- Where: the outer end of a drone's arm, a carbon tube of 50 mm outside and 46 mm inside. Power leads leave it through a slot in its wall.
- Slot: 32 mm along the tube and 22 mm across, with round ends and raw cut edges.
- Leads: three side by side, 5, 3 and 5 mm thick, 18 mm wide in all. They turn from along the tube to straight out.
- Task: keep the leads off the cut carbon, which would saw through their silicone while the arm vibrates.
- Limit: a connector lies over the slot, its underside 27 mm from the tube's axis. Touching it is allowed.
- The part must not drop into the tube.
- 240 a year.

The leads need 18 mm and the slot gives 22 mm, so the lining has to be thin. A 1.5 mm wall with 0.1 mm of play all round leaves an opening of 28.8 × 18.8 mm.

The wall reaches inward to 19 mm from the tube's axis. The inner edge of the slot's long sides is at about 20 mm, so it is covered too.

Outside, a rim 1.5 mm wider than the wall rests on the tube and stops the liner from falling in. Its underside is hollowed to the tube's 25 mm radius, and its top is flat at 26.5 mm, 0.5 mm below the connector's underside. A top at 27 mm, level with the connector, leaves no room for the adhesive under the rim or for the print's scatter of some 0.2 mm, and a liner that stands proud presses on the connector. At 26.5 mm the rim is still 1.5 mm thick at its thinnest. The rim also gives the adhesive a surface to hold.

A curved seat under a flat top is awkward to machine in such a small piece. Nylon powder printing makes it directly, but PA12 comes out of the powder grainy, so the liner must be vapour-smoothed before silicone leads rub on it.

A liner with square edges keeps the leads off the carbon, but they can chafe on the liner itself where they turn. So the opening's inner and outer edges are rounded to a radius of 1 mm; the 1.5 mm wall has room for that.

The part in CadQuery (millimetres):

```python
"""Slot liner. Keeps the leads off the raw carbon of the tube's slot."""

import cadquery as cq

TUBE_D = 50
TUBE_SLOT = (32, 22)
GUARD_Z, GUARD_WALL, GUARD_PLAY = (19, 26.5), 1.5, 0.1  # lines the slot, 0.5 below the connector
GUARD_ROUND = 1  # the leads turn over the opening's edges

length, width = (size - 2 * GUARD_PLAY for size in TUBE_SLOT)
low, top = GUARD_Z
base = cq.Workplane("XY", origin=(0, 0, low))

flange = base.slot2D(length + 2 * GUARD_WALL, width + 2 * GUARD_WALL).extrude(top - low)
tube = cq.Workplane("YZ").circle(TUBE_D / 2).extrude(length, both=True)
lining = base.slot2D(length, width).extrude(top - low)
opening = base.slot2D(length - 2 * GUARD_WALL, width - 2 * GUARD_WALL).extrude(top - low)

liner = flange.cut(tube).union(lining).cut(opening)

# the opening's edges lie within the middle of the lining's wall
x, y = (length - GUARD_WALL) / 2, (width - GUARD_WALL) / 2
around_opening = cq.selectors.BoxSelector((-x, -y, low - 1), (x, y, top + 1), boundingbox=True)
liner = liner.faces("|Z").edges(around_opening).fillet(GUARD_ROUND)

result = liner
```
